This is the back of a robot arm's shoulder: all its parts bolt to the front, and the whole is then hung on a bracket behind. With y from the centre and z from the floor, in mm, the bracket has 6.6 mm holes at y ±50, z 958 and 1036, with 4 mm dowel holes at y ±50, z 997. It is screwed from behind. Two bearing blocks have M4 threads at y ±18, z 999, 1013 and 1077, and dowel holes at y ±11, z 1006 and 1077. A stop has M4 threads at y ±25, z 1046. A cover's M3 screws arrive at y ±50, z 940 and 1053. The arm goes in through an opening 125 mm wide that ends at z 1090. At worst the top block pulls forward with 420 N. Plan for 20 a year.

Everything here is holes in one plane, so a flat plate cut by laser is the cheapest answer, with the dowel holes reamed afterwards. It is 6 mm 6061 aluminium, painted black.

The worst bending comes from the top block, which sits 41 mm above the upper bracket screws. There the plate is 120 mm wide, less two 8.7 mm holes: 420 × 41 / 616 mm³ = 28 MPa, a small part of what 6061 stands. The thickness also gives the cover's M3 threads plenty of depth.

The bracket's screws come from behind, where nobody can hold a nut on the front, so M6 clinch nuts are pressed into the plate. Six dowels sit tight in 3.98 mm holes: two for each block, which keeps the bearings in line, and two for the bracket. The width of 120 mm passes the opening, and the top corners are rounded to 26 mm to follow it.

The part in FreeCAD (millimetres):

```python
"""Shoulder plate. Dowels line up both swing blocks on its front, and hang it on the bracket."""

import FreeCAD as App
import Part
from FreeCAD import Vector

X = Vector(1, 0, 0)
SIDES = (1, -1)  # left, right
shell_m = 3
dowel_seat = 3.98
clinch_hole = 8.7
plate_front_x = 81
plate_t = 6
mount_y, cover_screw_zs = 50, (940, 1053)
mount_z, mount_pitch = 997, 78
cover_y = 62
yoke_z1 = 1072
top_block_t = 10
swing_bolt_y = 18
swing_dowel_y = 11
swing_stop_z = 1046
swing_stop_bolt_y = 25
swing_bolt_zs = (999, 1013, 1077)
CLEAR = {2: 2.4, 2.5: 2.9, 3: 3.4, 4: 4.5, 5: 5.5, 6: 6.6, 8: 9}


mount_zs = [mount_z + s * mount_pitch / 2 for s in (-1, 1)]
mount_bolts, mount_dowels, cover_screws = ([(s * mount_y, z) for s in SIDES for z in zs] for zs in (mount_zs, [mount_z], cover_screw_zs))
swing_dowel_zs = sum(swing_bolt_zs[:2]) / 2, swing_bolt_zs[2]
swing_dowels = [(s * swing_dowel_y, z) for s in SIDES for z in swing_dowel_zs]
swing_bolts = [(s * swing_bolt_y, z) for s in SIDES for z in swing_bolt_zs] + [(s * swing_stop_bolt_y, swing_stop_z) for s in SIDES]
top_block_z = yoke_z1 + top_block_t

half_width = cover_y - 2
z0, z1 = cover_screw_zs[0] - 12, top_block_z + 1
plate = Part.makeBox(plate_t, 2 * half_width, z1 - z0, Vector(plate_front_x - plate_t, -half_width, z0))
for corner_z, radius in ((z0, 6), (z1, 26)):
    corners = [e for e in plate.Edges if e.BoundBox.XLength > plate_t / 2 and abs(e.CenterOfMass.z - corner_z) < 0.001]
    plate = plate.makeFillet(radius, corners)

holes = []
for spots, d in ((mount_bolts, clinch_hole), (swing_bolts, CLEAR[4]), (cover_screws, shell_m), (mount_dowels + swing_dowels, dowel_seat)):
    holes += [Part.makeCylinder(d / 2, plate_t, Vector(plate_front_x, y, z), -X) for y, z in spots]

result = plate.cut(holes)
Part.show(result)
```
